The rotor of a three-pole motor needs a magnetic core 9 mm long, built from 18 equal sheets: 36,000,000 sheets a year.

It turns at 16,500 rpm inside magnets with a 13.8 bore; leave 0.4 all round. The shaft has a knurl 2.1 over its crests, which must grip the core. Each pole carries about 20.5 µWb, estimated, and 65 turns of wire, 0.14 over its enamel, wound through the gaps between the poles. Insulation lines those gaps and takes up 0.7 from the steel, play included. The winding needs a band from 2.35 to 4.3 from the axis, up to 0.7 deep on each side of the pole. The winder lays the wire in from outside. The finished core must be handled as one piece before it meets the shaft, and must not twist.

The flux in each sheet reverses as it turns, so the core is 0.5 electrical steel, stamped in a progressive die.

The disc is 13 across, for the 0.4 gap. Each arm is 1.8 wide: 20.5 µWb through 1.8 × 9 mm is 1.27 T, below saturation, and a wider arm would take room from the wire. The shoes span 96° each, which catches most of the magnets' flux and leaves a 24° mouth for the winder. The slot floors lie 1.85 from the axis, with 0.84 of steel round the bore. That bore is 2.02, so the 2.1 knurl bites.

Three dimples, 0.8 across and 0.2 high, are half-sheared in the middle of the poles, 5.4 out. Each is 0.02 tight in the next sheet's pit. The die presses the sheets together as it blanks them, so the stack leaves it as one piece. But with pegs on every sheet, each core would also be tied to the next, and nothing would part them after 18. So once in 18 sheets a further punch in the die pierces the three dimples right through, as 0.78 holes, in the sheet at the peg end of each core: that sheet has no pegs to catch the next core, and its neighbour's pegs still grip in its holes. In all else it equals the other 17. The program builds both, and its result is the sheet with pegs.

The part in CadQuery (millimetres):

```python
"""Lamination."""

from math import cos, radians, sin
import cadquery as cq

POLES = 3
CORE_D = 13
LAMINATION_T = 0.5
LAMINATION_BORE = 2.02
ARM_W, SLOT_FLOOR, SHOE_ROOT, SHOE_TIP, SHOE_ANGLE = 1.8, 1.85, 5.4, 5.75, 48
SHOE_BEND, SHOE_BEND_ANGLE, SHOE_BEND_R, SLOT_R = 5.7, 28, 5, 0.3
DIMPLE_AT = 5.4
DIMPLE_D = 0.8
DIMPLE_H = 0.2
DIMPLE_PRESS = 0.02
PITCH = 360 / POLES


def polar(radius, angle):
    return radius * cos(radians(angle)), radius * sin(radians(angle))


def rounded_polygon(corners):
    """A sketch through (x, y, corner radius) points."""
    points = [c[:2] for c in corners]
    shape = cq.Sketch().polygon(points + points[:1])
    for x, y, radius in corners:
        shape = shape.reset().vertices(cq.selectors.NearestToPointSelector((x, y, 0))).fillet(radius)
    return shape.reset()


def slot_corners():
    """The winding slot after the first pole, from mouth to mouth, as (x, y, corner radius)."""
    side = ARM_W / 2
    root = (SLOT_FLOOR - side * sin(radians(PITCH / 2))) / cos(radians(PITCH / 2))
    half = [(*polar(CORE_D / 2 + 2 * SLOT_R, SHOE_ANGLE), SLOT_R), (*polar(SHOE_TIP, SHOE_ANGLE), SLOT_R),
            (*polar(SHOE_BEND, SHOE_BEND_ANGLE), SHOE_BEND_R), (SHOE_ROOT, side, SLOT_R), (root, side, SLOT_R)]
    c, s = polar(1, PITCH)
    across = [(x * c + y * s, x * s - y * c, r) for x, y, r in half]
    return across + half[::-1]


def make_lamination():
    """A sheet with pegs."""
    lamination = cq.Workplane("XY").circle(CORE_D / 2).circle(LAMINATION_BORE / 2).extrude(LAMINATION_T)
    slot = cq.Workplane("XY").placeSketch(rounded_polygon(slot_corners())).extrude(LAMINATION_T)
    for i in range(POLES):
        lamination = lamination.cut(slot.rotate((0, 0, 0), (0, 0, 1), i * PITCH))
    # half-sheared dimples: each peg is pressed into the next lamination's pit
    pits = (
        cq.Workplane("XY")
        .polarArray(DIMPLE_AT, 0, 360, POLES)
        .circle((DIMPLE_D - DIMPLE_PRESS) / 2)
        .extrude(DIMPLE_H)
    )
    pegs = (
        cq.Workplane("XY", origin=(0, 0, LAMINATION_T))
        .polarArray(DIMPLE_AT, 0, 360, POLES)
        .circle(DIMPLE_D / 2)
        .extrude(DIMPLE_H)
    )
    return lamination.cut(pits).union(pegs)


result = make_lamination()
```
